Foot of a floor-standing robot arm; everything above turns on it. Datum: turning axis at the floor, x forward, z up.

- Floor: four M16 anchors, 290 mm square.
- Reducer carrier, 160 mm across, face at z = 108: nine M12 threads on a 122 mm circle, one on +x. The case turning round it, screw heads included, is 250 mm across above z = 138 and 200 mm down to z = 114.
- Cable tube, 60 mm, on the axis, sealed; four M5 from below on an 80 mm circle at 45°.
- Turret underside: z = 170 at its rim and round the reducer's case; hollow between them, up to z = 237.
- Steel stop block, 32 × 120 mm, at x = −186, its foot at z = 113; two M8 at y = ±42. Takes 45 kN along y from a 30 mm pin on the turret, which swings round 186 mm from the axis and reaches down to z = 128.
- Connector panel, 236 × 114 mm, at x = −250, centred at z = 61; M5 at y = ±110, z = 13, 61, 109.
- Floor cover, 324 mm; four M4 on a 304 mm circle at 45°.
- Cable post, M6, under the deck at x = −50, y = −105; earth screw, M5, behind the panel; bonding strap, M8, on the box's −y side; a notch at x = −240 that meets the turret's at zero.

Loads: about 5,700 Nm tilting at the floor (3,400 Nm from the shoulder's drive, and the arm's push of 3,400 / 0.79 = 4.3 kN at the shoulder, 0.525 m up), 2,400 Nm turning. Grease must drain. Dusty. 400 a year.

In normal work tilting governs: across the diagonal of the 290 mm square, 5,700 Nm pulls 5,700 / 0.41 = 13.9 kN on one anchor. The piece is hollow, heavy and still, so I take cast iron, sand-cast foot down on one core and milled on its joint faces.

The foot is 343 mm square and 24 mm high. A nearly round column, 338 mm across with walls of about 11 mm at the foot, carries the load down from a 25 mm deck under the carrier. A register 4 mm deep centres the carrier. Round the reducer, a collar rises to z = 167 and holds back dust that creeps along the base. The turret is hollow above it, so the way over the collar alone would be up to 237 − 167 = 70 mm high, and dust in the air would reach the reducer. A 1 mm steel ring, 314 mm across with a 254 mm bore, therefore lies on the collar's top. It is bonded on after milling, centred on the register, and leaves (254 − 250) / 2 = 2 mm round the case and 170 − 168 = 2 mm under the turret's lowest faces.

The stop block sits in a pocket 11 mm deep, so the pocket's end wall takes the thrust and the screws only hold the block down: 45,000 / (32 × 11) = 128 MPa in compression.

At the rear, a box opens the hollow to the panel. A drilled 9 mm way leads old grease from under the carrier to a plug in the side.

CAD program (build123d, mm):

```python
"""Base."""

import functools
import math
from typing import NamedTuple
from build123d import *

WAYS = {"+X": (1, 0, 0), "-X": (-1, 0, 0), "+Y": (0, 1, 0), "-Y": (0, -1, 0), "+Z": (0, 0, 1), "-Z": (0, 0, -1)}
PITCH = {3: 0.5, 4: 0.7, 5: 0.8, 6: 1, 8: 1.25, 10: 1.5, 12: 1.75, 16: 2}  # ISO 261 coarse
CLEARANCE = {3: 3.4, 4: 4.5, 5: 5.5, 6: 6.6, 8: 9, 10: 11, 12: 13.5}  # ISO 273 medium
COUNTERBORE = {4: 8, 5: 10, 6: 11, 8: 15, 10: 18, 12: 20}  # DIN 974
CENTRE = [(0, 0)]


def sign(way):
    return 1 if way[0] == "+" else -1


def spot(way, level, at=(0, 0)):
    axis = "XYZ".index(way[1])
    return Vector(*at[:axis], level, *at[axis:2])


def face(way, level, at=(0, 0)):
    return Plane(spot(way, level, at), (0, 1, 0) if way[1] == "X" else (1, 0, 0), WAYS[way])


def on(way, level, at=(0, 0), turn=0):
    return face(way, level, at).location * Rot(0, 0, turn)


def polar(radius, angle, about=(0, 0)):
    return about[0] + radius * math.cos(math.radians(angle)), about[1] + radius * math.sin(math.radians(angle))


def circle_of(count, d, start=0, about=(0, 0)):
    return [polar(d / 2, start + 360 * k / count, about) for k in range(count)]


def grid(firsts, seconds):
    return [(a, b) for a in firsts for b in seconds]


def oblong(a0, a1, b0, b1, r=0):
    return [(a0, b0, r), (a1, b0, r), (a1, b1, r), (a0, b1, r)]


def centred(wide, high, r=0, at=(0, 0)):
    return oblong(at[0] - wide / 2, at[0] + wide / 2, at[1] - high / 2, at[1] + high / 2, r)


def moved(points, centre, turn=0):
    return [(*polar(math.hypot(*p[:2]), math.degrees(math.atan2(p[1], p[0])) + turn, centre), *p[2:]) for p in points]


def inset(outline, by):
    """An outline, drawn counter-clockwise, moved inward."""
    drawn = []
    for before, here, after in zip(outline[-1:] + outline[:-1], outline, outline[1:] + outline[:1]):
        a, b = (Vector(here[:2]) - Vector(before[:2])).normalized(), (Vector(after[:2]) - Vector(here[:2])).normalized()
        shift = Vector(-a.Y - b.Y, a.X + b.X) * (by / (1 + a.dot(b)))
        drawn.append((here[0] + shift.X, here[1] + shift.Y, here[2] and max(here[2] - math.copysign(1, a.cross(b).Z) * by, 0)))
    return drawn


class Holes(NamedTuple):
    """Drilled holes: tapped if they have a pitch, counterbored if they have a sink (diameter, depth)."""
    name: str
    way: str
    level: float
    at: list
    d: float
    depth: float
    through: bool = True
    pitch: float = 0
    sink: tuple = ()
    reamed: bool = False

    @property
    def drill(self):
        return round(self.d - 0.2 if self.reamed else self.d - self.pitch + 0.01, 1)

    @property
    def drilled(self):
        return self.depth if self.through else self.depth + 3 * self.pitch + 1.5 * self.reamed

    def threads(self):
        return [thread(False, self.d, self.pitch, spot(self.way, self.level, p), spot(self.way, self.level - sign(self.way) * self.depth, p)) for p in self.at]


class Seat(NamedTuple):
    """A round pocket from "level" in to "floor"; "cored" is the hole that is there before, "lead" the chamfer of a fit."""
    name: str
    way: str
    level: float
    floor: float
    d: float
    at: tuple = (0, 0)
    cored: float = 0
    lead: float = 0


class Facing(NamedTuple):
    """A flat face at "floor": all within the outline is cleared from "level" down; metal lies only in a band of this width."""
    name: str
    way: str
    level: float
    floor: float
    outline: list
    band: float = 0


class Screws(NamedTuple):
    """A set of ISO 4762 cap screws; "grip" is what lies between their heads and the tapped face."""
    m: int
    length: int
    grip: float
    at: list

    def about(self, centre, turn=0):
        return self._replace(at=moved(self.at, centre, turn))

    def tapped(self, name, way, level, through=0):
        depth = through or math.ceil(self.length - self.grip + 1.6 * PITCH[self.m])
        return Holes(name, way, level, self.at, self.m, depth, bool(through), PITCH[self.m])

    def clear(self, name, way, level, depth=0):
        depth = depth or self.grip
        return Holes(name, way, level, self.at, CLEARANCE[self.m], depth, sink=(COUNTERBORE[self.m], depth - self.grip) if depth > self.grip else ())


class Reducer(NamedTuple):
    flange: float
    flange_high: float
    pilot: float
    sunk: float
    nose: float
    carrier: float
    output: float
    case_screws: Screws
    carrier_screws: Screws
    o_ring: float  # on the carrier's face, inside its screws


def thread(male, d, pitch, start, end):
    return {"male": male, "d": d, "pitch": pitch, "from": list(start), "to": list(end)}


def zero_mark(way, level, at, turn=0, long=16, deep=2):
    """A notch on one side of a joint. At the axis' zero it lies in one plane with its mate, and the blade of the mastering gauge enters both."""
    return Facing("zero mark", way, level, level - sign(way) * deep, moved(centred(long, MARK_WIDE, MARK_WIDE / 2), at, turn))


DRAFT = 1.5
STOCK = 3  # on cast faces that are machined
LEAD = 0.5  # lead-in chamfer
MARK_WIDE = 4
GASKET = 0.5
J1_REDUCER = Reducer(250, 22, 204, 12, 56, 160, 62, Screws(10, 40, 22, circle_of(15, 232)[1:]), Screws(12, 45, 25, circle_of(9, 122)), 100.5)
PLUG_THREAD, PLUG_PITCH, PLUG_LONG, PLUG_SPOT = 10, 1, 8, 18  # DIN 908 M10x1
POST_STUD = Screws(6, 10, 0, CENTRE)
J1_STOP_R = 186
FOOT, FOOT_HIGH, ANCHOR_PITCH, ANCHOR_HOLE = 343, 24, 290, 18
COLUMN, COLUMN_HIGH = 338, 122
COLLAR_D, COLLAR_HIGH = 326, 167
DUST_RING = [(254, COLLAR_HIGH), (314, COLLAR_HIGH), (314, COLLAR_HIGH + 1), (254, COLLAR_HIGH + 1)]  # sheet steel, bonded on the collar after milling
BASE_ROOM_D, BASE_ROOF, WELL_D, WELL_FLOOR = 316, 85, 302, 109
TURRET_Z = 170
CARRIER_Z = TURRET_Z - J1_REDUCER.output
BASE_PAD_Z = CARRIER_Z - J1_REDUCER.carrier_screws.grip
PANEL_X, BOX_HALF, BOX_HIGH, BOX_ROOF = -250, 124, 120, 90
PANEL_THICK, PANEL_Z = 4, 61
PANEL_WINDOW = oblong(-102, 102, PANEL_Z - 45, PANEL_Z + 45, 6)
PANEL_SCREWS = Screws(5, 12, PANEL_THICK + GASKET, grid((-110, 110), (PANEL_Z - 48, PANEL_Z, PANEL_Z + 48)))
J1_BLOCK_AT, J1_BLOCK_Z, J1_PAD_Z = (-J1_STOP_R, 0), 113, 124  # the steel block that J1's pin strikes; the walls of its pocket take the blow
J1_BLOCK_OUTLINE = centred(32, 120, 11)
J1_BLOCK_SCREWS = Screws(8, 16, 5, grid((0,), (-42, 42)))
FLOOR_COVER_D, FLOOR_COVER_Z, FLOOR_SCREWS = 324, 6, Screws(4, 10, 1.5, circle_of(4, 304, 45))
BASE_POST_AT = (-50, -105)
EARTH_X, EARTH_SCREW = -204, Screws(5, 10, 1, [(84, 34)])  # on a bare lug behind the panel
BONDING_Y, BONDING_SCREW = 5 - BOX_HALF, Screws(8, 12, 0, [(-168, 104)])  # for the cell's bonding strap
J1_MARK_AT = (-240, 0)
DRAIN_AT, DRAIN_Y, DRAIN_WELL_Y, DRAIN_D = (-10, 95), 163, 40, 9  # J1's grease leaves under the reducer, through the deck
TUBE_D = 60
TUBE_SCREWS = Screws(5, 12, 5, circle_of(4, 80, 45))
BASE_CUTS = [
    Facing("foot", "-Z", -2 * STOCK, 0, oblong(PANEL_X - 20, FOOT / 2 + 12, -FOOT / 2 - 12, FOOT / 2 + 12, 42), 120),
    Seat("floor cover recess", "-Z", 0, FLOOR_COVER_Z, FLOOR_COVER_D + 2, cored=280),
    FLOOR_SCREWS.tapped("floor cover screws", "-Z", FLOOR_COVER_Z),
    Seat("pad under the deck", "-Z", BASE_PAD_Z - STOCK, BASE_PAD_Z, 156, cored=50),
    Seat("cable post boss", "-Z", BASE_PAD_Z - STOCK, BASE_PAD_Z, 26, BASE_POST_AT),
    Seat("lead-in for the tube's O-ring", "-Z", BASE_PAD_Z, BASE_PAD_Z + 4, TUBE_D - 1, cored=50, lead=1.5),
    TUBE_SCREWS.tapped("cable tube screws", "-Z", BASE_PAD_Z),
    POST_STUD.about(BASE_POST_AT).tapped("cable post", "-Z", BASE_PAD_Z),
    Seat("deck boss", "+Z", CARRIER_Z + 4 + STOCK, CARRIER_Z + 4, 190, cored=50),
    Seat("carrier register", "+Z", CARRIER_Z + 4, CARRIER_Z, J1_REDUCER.carrier, cored=50, lead=LEAD),
    Seat("grease sump", "+Z", CARRIER_Z, CARRIER_Z - 3, 92, cored=50),
    Seat("cable tube bore", "+Z", CARRIER_Z - 3, BASE_PAD_Z - 1, TUBE_D, cored=50, lead=LEAD),
    Holes("grease well", "+Z", CARRIER_Z - 3, [(DRAIN_AT[0], DRAIN_WELL_Y)], DRAIN_D - 1, CARRIER_Z - 1 - DRAIN_AT[1], False),
    J1_REDUCER.carrier_screws.clear("carrier screws", "+Z", CARRIER_Z),
    Holes("anchor holes for M16", "+Z", FOOT_HIGH, grid(*[(-ANCHOR_PITCH / 2, ANCHOR_PITCH / 2)] * 2), ANCHOR_HOLE, FOOT_HIGH, sink=(32, 2)),
    Facing("stop block pocket", "+Z", J1_PAD_Z, J1_BLOCK_Z, moved(inset(J1_BLOCK_OUTLINE, -0.1), J1_BLOCK_AT)),
    J1_BLOCK_SCREWS.about(J1_BLOCK_AT).tapped("stop block screws", "+Z", J1_BLOCK_Z),
    zero_mark("+Z", COLLAR_HIGH, J1_MARK_AT, long=24),
    Facing("panel face", "-X", PANEL_X - 2 * STOCK, PANEL_X, oblong(-BOX_HALF - 14, BOX_HALF + 14, -14, BOX_HIGH + 14, 34), 50),
    PANEL_SCREWS.tapped("panel screws", "-X", PANEL_X),
    Seat("earth lug", "-X", EARTH_X - STOCK, EARTH_X, 30, *EARTH_SCREW.at),
    EARTH_SCREW.tapped("earth screw", "-X", EARTH_X),
    Seat("grease outlet face", "+Y", COLUMN / 2, DRAIN_Y, PLUG_SPOT + 2, DRAIN_AT),
    Holes("grease outlet", "+Y", DRAIN_Y, [DRAIN_AT], PLUG_THREAD, PLUG_LONG + 2, False, PLUG_PITCH),
    Seat("bonding point", "-Y", -BOX_HALF, BONDING_Y, 20, *BONDING_SCREW.at),
    BONDING_SCREW.tapped("bonding screw", "-Y", BONDING_Y),
]
DRAIN = Holes("grease way", "+Y", DRAIN_Y, [DRAIN_AT], DRAIN_D, DRAIN_Y - DRAIN_WELL_Y + 1, False)
CUT = Mode.SUBTRACT


def chamfered(profile):
    """Corners (diameter, z) of a turned profile; a third figure is a chamfer at that corner."""
    points = []
    for before, here, after in zip(profile[-1:] + profile[:-1], profile, profile[1:] + profile[:1]):
        for other in (before, after) if len(here) > 2 else (here,):
            share = here[2] / math.hypot((other[0] - here[0]) / 2, other[1] - here[1]) if len(here) > 2 else 0
            points.append((here[0] + (other[0] - here[0]) * share, here[1] + (other[1] - here[1]) * share))
    return points


def corners(outline):
    """For each corner (a, b, radius) of an outline: where its arc starts, its middle and its end."""
    for before, here, after in zip(outline[-1:] + outline[:-1], outline, outline[1:] + outline[:1]):
        tip = Vector(here[:2])
        back, on_ = (Vector(before[:2]) - tip).normalized(), (Vector(after[:2]) - tip).normalized()
        half = math.radians(back.get_angle(on_)) / 2
        run = here[2] / math.tan(half)
        yield [(p.X, p.Y) for p in (tip + back * run, tip + (back + on_).normalized() * (here[2] / math.sin(half) - here[2]), tip + on_ * run)]


def rim(way, level, outline):
    arcs = [[spot(way, level, p) for p in corner] for corner in corners(outline)]
    edges = []
    for arc, following in zip(arcs, arcs[1:] + arcs[:1]):
        if (arc[0] - arc[2]).length > 1e-6:
            edges.append(Edge.make_three_point_arc(*arc))
        if (following[0] - arc[2]).length > 1e-6:
            edges.append(Edge.make_line(arc[2], following[0]))
    return Wire(edges)


def prism(way, start, end, outline, mode=Mode.ADD):
    extrude(Face(rim(way, start, outline)), abs(end - start), dir=spot(way, end - start).normalized(), mode=mode)


def rod(way, start, end, d, at=CENTRE, mode=Mode.ADD):
    with Locations(*[face(way, (start + end) / 2, p) for p in at]):
        Cylinder(d / 2, abs(end - start), mode=mode)


def revolved(profile, way="+Z", at=(0, 0)):
    section = Wire.make_polygon([spot(way, z, (at[0] + d / 2, at[1])) for d, z in chamfered(profile)])
    return Solid.revolve(Face(section), 360, Axis(spot(way, 0, at), WAYS[way]))


def barrel(profile, way="+Z", at=(0, 0), mode=Mode.ADD):
    """A profile of (diameter, level, corner radius), revolved."""
    across, along = face(way, 0).x_dir, spot(way, 1)
    section = Plane(spot(way, 0, at), across, across.cross(along)) * rim("+Z", 0, [(d / 2, z, r) for d, z, r in profile])
    revolve(Face(section), Axis(spot(way, 0, at), WAYS[way]), mode=mode)


def lean(length, angle=DRAFT):
    return abs(length) * math.tan(math.radians(angle))


def boss(way, start, end, d, at=CENTRE, mode=Mode.ADD):
    """Drafted round bosses, d across at their end."""
    add([revolved([(0, start), (d + 2 * lean(end - start, 2 * DRAFT), start), (d, end), (0, end)], way, p) for p in at], mode=mode)


def drafted(way, parting, ends, outline, edge=0, mode=Mode.ADD):
    """An outline drawn from the parting to each end, with draft and a rounded edge there."""
    for end in ends:
        plane = face(("+" if end > parting else "-") + way[1], parting)
        flat = [(*tuple(plane.to_local_coords(spot(way, parting, corner)))[:2], corner[2]) for corner in outline]
        clockwise = sum(a[0] * b[1] - a[1] * b[0] for a, b in zip(flat, flat[1:] + flat[:1])) < 0
        with BuildPart(mode=Mode.PRIVATE) as half:
            extrude(Face(rim("+Z", 0, flat[::-1] if clockwise else flat)), abs(end - parting), taper=DRAFT)
            if edge:
                fillet(half.faces().sort_by(Axis.Z)[-1].edges(), edge)
        add(plane * half.part, mode=mode)


def hole_profile(holes):
    wide, sunk = holes.sink or (holes.d, 0)
    mouth = [(0, 0), (wide, 0), (wide, -sunk), (holes.d, -sunk)] if sunk else [(0, 0), (holes.d, 0)]
    if holes.through:
        return mouth + [(holes.d, -holes.depth), (0, -holes.depth)]
    step = [(holes.drill, -holes.depth), (holes.drill, -holes.drilled)] if holes.drilled > holes.depth else []
    return mouth + [(holes.d, -holes.depth), *step, (0, -holes.drilled - lean(holes.drill / 2, 20))]


def machine(cuts):
    """Cuts faces, seats and holes into the piece that is being built, one side after the other."""
    for way in dict.fromkeys(cut.way for cut in cuts):
        rooms = []
        for cut in (cut for cut in cuts if cut.way == way):
            if isinstance(cut, Facing):
                rooms.append(Solid.extrude(Face(rim(way, cut.floor, cut.outline)), spot(way, cut.level + sign(way) - cut.floor)))
            elif isinstance(cut, Seat):
                mouth = [(cut.d, cut.level - sign(way) * cut.lead)] if cut.lead else []
                rooms.append(revolved([(0, cut.floor), (cut.d, cut.floor), *mouth, (cut.d + 2 * cut.lead, cut.level), (0, cut.level)], way, cut.at))
            else:
                rooms += [on(way, cut.level, p) * revolved(hole_profile(cut)) for p in cut.at]
        add(rooms, mode=CUT)


@functools.cache
def base_skin():
    with BuildPart() as skin:
        drafted("+Z", -STOCK, [FOOT_HIGH], oblong(-FOOT / 2, FOOT / 2, -FOOT / 2, FOOT / 2, 22), 4)
        drafted("+Z", -STOCK, [COLUMN_HIGH], oblong(-COLUMN / 2, COLUMN / 2, -COLUMN / 2, COLUMN / 2, 156), 3)
        barrel([(0, 60, 0), (COLLAR_D, 60, 0), (COLLAR_D - 2 * lean(COLLAR_HIGH - 60), COLLAR_HIGH, 3), (0, COLLAR_HIGH, 0)])
        drafted("+Z", -STOCK, [BOX_HIGH], oblong(PANEL_X - 5, -60, -BOX_HALF, BOX_HALF, 12), 6)
        drafted("+Z", BOX_HIGH - 4, [J1_PAD_Z], centred(64, 190, 20, J1_BLOCK_AT))
        drafted("+Z", BOX_HIGH - 4, [COLLAR_HIGH], centred(16, 36, 6, J1_MARK_AT))
        barrel([(0, WELL_FLOOR, 0), (WELL_D - 2 * lean(60, 2), WELL_FLOOR, 6), (WELL_D, WELL_FLOOR + 60, 0), (0, WELL_FLOOR + 60, 0)], mode=CUT)
        boss("+Z", WELL_FLOOR, CARRIER_Z + 4 + STOCK, 182)
    return skin.part


@functools.cache
def base_cores():
    with BuildPart() as core:
        barrel([(0, -40, 0), (BASE_ROOM_D - 4, -40, 0), (BASE_ROOM_D, -STOCK, 0), (BASE_ROOM_D - 2 * lean(BASE_ROOF), BASE_ROOF, 16), (200, BASE_ROOF, 40),
                (170, BASE_PAD_Z - STOCK, 20), (0, BASE_PAD_Z - STOCK, 0)])
        prism("+X", PANEL_X + 18, -90, oblong(-BOX_HALF + 12, BOX_HALF - 12, 12, BASE_PAD_Z - STOCK, 12))
        prism("+X", PANEL_X + 18, -170, oblong(-BOX_HALF + 13, BOX_HALF - 13, 40, BOX_ROOF, 12))
        prism("+X", PANEL_X + 18, -208, oblong(-BOX_HALF + 14, BOX_HALF - 14, 40, BOX_HIGH - 10, 8))
        prism("+X", PANEL_X - 10, PANEL_X + 20, PANEL_WINDOW)
        boss("+Z", BASE_ROOF, BASE_PAD_Z - STOCK, 20, [BASE_POST_AT], CUT)
        rod("+Z", -STOCK, FOOT_HIGH - 2, 20, FLOOR_SCREWS.at, CUT)
        y, z = EARTH_SCREW.at[0]
        prism("+X", EARTH_X - STOCK, EARTH_X + 20, oblong(y - 10, BOX_HALF, z - 10, z + 10, 8), CUT)
        boss("+Z", BASE_PAD_Z - 10, CARRIER_Z + 34, 48)
    return core.part


with BuildPart() as base:
    add(base_skin())
    add(base_cores(), mode=CUT)
    machine(BASE_CUTS)
    machine([DRAIN])
    add(revolved(DUST_RING))

result = base.part
```
